Two cross-members carry a model helicopter on a pair of skid tubes. This is one of them; front and rear are alike.

From the midpoint between its two screws, on the flat underside of the fuselage floor:
- floor 28 mm wide, with bosses for 1.7 mm tapping screws, 6 long, at 8 mm to each side; the holes are 4 mm deep
- a side plate, 1.2 mm thick, stands against each side edge of the floor, flush with its underside
- skid tubes, 3.2 mm outside, run fore and aft 43 mm to each side and 17.5 mm below; they are straight at least from 11 mm behind the screws to 14 mm ahead, and are glued in
- ground 20 mm below the floor

A hard landing pushes each foot up with 8 N. It has to flex and come back, on grass and tarmac. 6,000 a year. The mould may have two halves and straight slides.

A leg that flexes and recovers, in thousands, suits moulded nylon. The strut is one bent strip, 2.2 mm thick, 8 mm wide in the middle and 6 mm at the feet. The legs sweep 8 mm forward.

On landing the strip bears on the side plates' outer edges, 15.2 mm out, so the moment is 8 × 27.8 = 222 N mm. It is still there at the 1.8 mm screw holes, where 6.2 mm of width remains: 222 / 5.0 = 44 MPa, within what dry nylon stands but close to the yield of damp nylon, so it has to be drop-tested. The screws then reach 3.8 mm into their 4 mm bosses.

Each foot is a sleeve 11 mm long and 5 mm across, which just reaches the ground line. Its bore widens from 3.24 to 3.44, so the slide's pin draws out and glue has room round the tube. The mould's parting follows the legs.

CAD program (OpenSCAD, mm):

```openscad
// Strut.

$fn = 96;

SIDES = [1, -1];  // left, right
CLEAR_M1_6 = 1.8;
PLATE_T = 1.2;
LOWER_Y = 14;
LOWER_OUT = LOWER_Y + PLATE_T;
BASE_Z = 20;
TRACK = 43;
SLEEVE_D = 5;
SLEEVE_L = 11;
SKID_Z = SLEEVE_D / 2;
SLEEVE_BORE = [3.24, 3.44];
STRUT_RAKE = 8;
STRUT_W = [8, 6];
STRUT_T = 2.2;
STRUT_SCREW = 8;
eps = 0.01;

STRUT_TOP = BASE_Z - SKID_Z;  // height above the skids' axes, where z = 0
STRUT_KNEE = LOWER_OUT + 1;   // distance from the middle

rise = STRUT_T / 2 / cos(atan2(STRUT_TOP - STRUT_T / 2, TRACK - STRUT_KNEE));

function unit(v) = v / norm(v);

// Points of the arc with radius r that rounds corner p between a and b.
function arc(a, p, b, r, steps = 12) =
    let (
        u = unit(a - p),
        v = unit(b - p),
        half = acos(u * v) / 2,
        centre = p + unit(u + v) * r / sin(half),
        start = p + u * r / tan(half) - centre,
        from = atan2(start[1], start[0]),
        turn = sign(cross(v, u)) * (180 - 2 * half)
    )
    [for (i = [0 : steps]) let (t = from + turn * i / steps) centre + r * [cos(t), sin(t)]];

// A polygon through [u, v] or [u, v, corner radius].
module outline(points) {
    n = len(points);
    function uv(i) = [points[i % n][0], points[i % n][1]];
    polygon([
        for (i = [0 : n - 1])
            each len(points[i]) == 3
                ? arc(uv(i + n - 1), uv(i), uv(i + 1), points[i][2])
                : [uv(i)]
    ]);
}

// Extrudes a profile in y, z.
module along_x(x0, x1) {
    translate([x0, 0, 0])
        rotate([90, 0, 90])
            linear_extrude(x1 - x0)
                children();
}

function edge(s) = [
    [STRUT_RAKE + s * STRUT_W[1] / 2, s * -TRACK],
    [s * STRUT_W[0] / 2, s * -STRUT_KNEE],
    [s * STRUT_W[0] / 2, s * STRUT_KNEE],
    [STRUT_RAKE + s * STRUT_W[1] / 2, s * TRACK]
];

module strut() {
    difference() {
        union() {
            intersection() {
                along_x(-STRUT_W[0], 2 * STRUT_RAKE)
                    outline([
                        [-TRACK, rise],
                        [-STRUT_KNEE, STRUT_TOP, 4],
                        [STRUT_KNEE, STRUT_TOP, 4],
                        [TRACK, rise],
                        [TRACK, -rise],
                        [STRUT_KNEE - 0.7, STRUT_TOP - STRUT_T, 3],
                        [0.7 - STRUT_KNEE, STRUT_TOP - STRUT_T, 3],
                        [-TRACK, -rise]
                    ]);
                translate([0, 0, -SLEEVE_D])
                    linear_extrude(BASE_Z + SLEEVE_D)
                        outline(concat(edge(1), edge(-1)));
            }
            for (s = SIDES)
                translate([STRUT_RAKE - SLEEVE_L / 2, s * TRACK, 0])
                    rotate([0, 90, 0])
                        cylinder(d = SLEEVE_D, h = SLEEVE_L);
        }
        for (s = SIDES) {
            translate([STRUT_RAKE - SLEEVE_L / 2 - eps, s * TRACK, 0])
                rotate([0, 90, 0])
                    cylinder(d1 = SLEEVE_BORE[0], d2 = SLEEVE_BORE[1], h = SLEEVE_L + 2 * eps);
            translate([0, s * STRUT_SCREW, STRUT_TOP - STRUT_T - eps])
                cylinder(d = CLEAR_M1_6, h = STRUT_T + 2 * eps);
        }
    }
}

strut();
```
